On this mower the blade bar hangs directly from the engine's crankshaft, and your part joins the two. 400 a year.

Take the blade bar's top face as datum. The bar is 6 mm thick. Above, a belt pulley's boss, 42 mm across, ends at 40 mm. The 25 mm shaft comes down to 2 mm. Its key is 8 mm wide, stands 3 mm proud, and has its rounded lower end at 8 mm. An M10 screw in the shaft's end pulls bar, hub and pulley together against a shoulder. A belt guard with a 48 mm hole surrounds the shaft at 30 mm.

The engine gives 13 N m at 3,000 rpm; allow 65 N m when the bar hits something. If a blade breaks off, the other pulls the bar sideways with 3.1 kN. Grass, stones and water reach everything here.

Turned from C45 bar, the hub has a wide foot for the bar and a slim neck for the guard. The neck is 42 mm across, the same as the pulley's boss, and leaves 3 mm all round in the guard's hole. The length is 40 mm, so the central screw clamps the whole stack.

The foot is 74 mm across and 12 mm thick, which keeps the bar square to the shaft. Two M8 threads, 56 mm apart, tie the bar to it so that it cannot slip on the central screw. They lie between neck and rim with 3 and 5 mm of steel beside them. A lost blade puts 1.55 kN on each screw, 42 MPa over its thread's section.

A strike of 65 N m puts 5.2 kN on the key. Within the hub 28 mm of its straight flank bears, 3 mm high: 62 MPa, which C45 takes easily. The keyway is broached right through, 3.3 mm deep, and 5 mm of neck remains outside it.

CAD program (build123d, mm):

```python
"""Cutter hub."""

from build123d import *

SIDES = (-1, 1)  # left, right
UP = (Align.CENTER, Align.CENTER, Align.MIN)
SHAFT_D = 25
KEY_W = 8
KEYWAY = 3.3
CUTTER_HUB_D, CUTTER_HUB_L, CUTTER_HUB_BOLTS, CUTTER_NECK_D, CUTTER_FLANGE = 74, 40, 56, 42, 12


def turned(points):
    """The body of revolution about z of a profile of (radius, z), or (radius, z, fillet)."""
    with BuildPart() as body:
        with BuildSketch(Plane.XZ) as section:
            Polygon(*[point[:2] for point in points], align=None)
            for r, z, blend in [point for point in points if len(point) == 3]:
                fillet(section.vertices().sort_by_distance((r, z, 0))[0], blend)
        revolve(axis=Axis.Z)
    return body.part


def keyway(bore, width, depth):
    with BuildSketch() as sketch:
        Rectangle(bore / 2 + depth, width, align=(Align.MIN, Align.CENTER))
    return sketch.sketch


b, neck, flange = SHAFT_D / 2, CUTTER_NECK_D / 2, CUTTER_HUB_D / 2
with BuildPart() as hub:
    add(turned([(b, 0), (flange, 0), (flange, CUTTER_FLANGE), (neck, CUTTER_FLANGE), (neck, CUTTER_HUB_L), (b, CUTTER_HUB_L)]))
    extrude(keyway(SHAFT_D, KEY_W, KEYWAY), CUTTER_HUB_L, mode=Mode.SUBTRACT)
    with Locations(*[(0, s * CUTTER_HUB_BOLTS / 2, 0) for s in SIDES]):
        Cylinder(4, CUTTER_FLANGE, align=UP, mode=Mode.SUBTRACT)

result = hub.part
```
